Six copper terminals, 80 mm wide and 30 thick, pass rearward through a moulded frame in a 3,200 A circuit breaker. Each is fixed to the frame by one bracket above and one below: 24,000 a year. Measure from the terminal's upper face, its middle line and the frame's rear face.

- The frame has M6 threads 15 mm up, 24 to the left and 8 to the right.
- The terminal has an M8 thread 26 to the right, 14 behind the frame. Underneath, the whole pattern is turned half round about the terminal's length.
- The customer's busbar covers the terminal from 24 mm behind the frame.
- Ribs on the frame leave 38 mm upward and 54 to each side.
- Plugging the breaker in pushes each terminal rearward, hardest while the 20° nose of the breaker's bar spreads 24 sprung fingers of 40 N each. With a friction of 0.2 that is 24 x 40 x tan(20° + 11.3°) = 584 N, half on each bracket. The frame's close opening takes sideways and vertical forces.
- Alternating current of 50 Hz flows right beside the part.

At 24,000 a year a progressive die pays, so the bracket is a plain angle, pierced, cut and bent in one tool. Stainless 304 is hardly magnetic, so the field of 3,200 A heats it far less than ordinary steel.

- The leg on the terminal is 23 mm long and ends 1 mm before the busbar. The leg on the frame is 24 mm high.
- The M8 bolt is 18 mm to the side of the nearest M6 screw, which leaves room for a socket on each.
- The bolt is also off the middle line. The same bracket, turned over for the underside, holds the terminal at its opposite edge, so the terminal can't swivel about one bolt axis.
- Plugging in pulls the upright leg away from the frame. Across its two screw holes, 2.5 mm sheet of 70 mm width sees 292 x 13.75/(56.8 x 2.5²/6) = 68 MPa; 304 yields at about 210 MPa.

CAD program (CadQuery, mm):

```python
"""Terminal bracket. The upper and the lower one take the terminal at opposite edges, so that it can't swivel.
The origin is the middle of the terminal's front end, with y rearward: the terminal's upper face is at z = 15, the frame's rear face at y = 28."""

import cadquery as cq

BAR_T = 30
TERMINAL_Y = 336
FRAME_Y = (303, 364)
BRACKET_T = 2.5
BRACKET_BOLT = (26, 42)
BRACKET_SCREWS = [(-24, 30), (8, 30)]

y, z, t = FRAME_Y[1] - TERMINAL_Y, BAR_T / 2, BRACKET_T

# The inner radius of the bend is one thickness
bracket = (
    cq.Workplane("YZ")
    .polyline([(y, z), (y + 23, z), (y + 23, z + t), (y + t, z + t), (y + t, z + 24), (y, z + 24)])
    .close()
    .extrude(35, both=True)
    .edges("|X and <Y and <Z")
    .fillet(2 * t)
    .edges(cq.selectors.NearestToPointSelector((0, y + t, z + t)))
    .fillet(t)
)

screws = cq.Workplane("XZ", origin=(0, y + t, 0)).pushPoints(BRACKET_SCREWS).circle(6.6 / 2).extrude(t)
bolt = cq.Workplane("XY", origin=(0, 0, z)).pushPoints([BRACKET_BOLT]).circle(8.4 / 2).extrude(t)

result = bracket.cut(screws).cut(bolt)
```
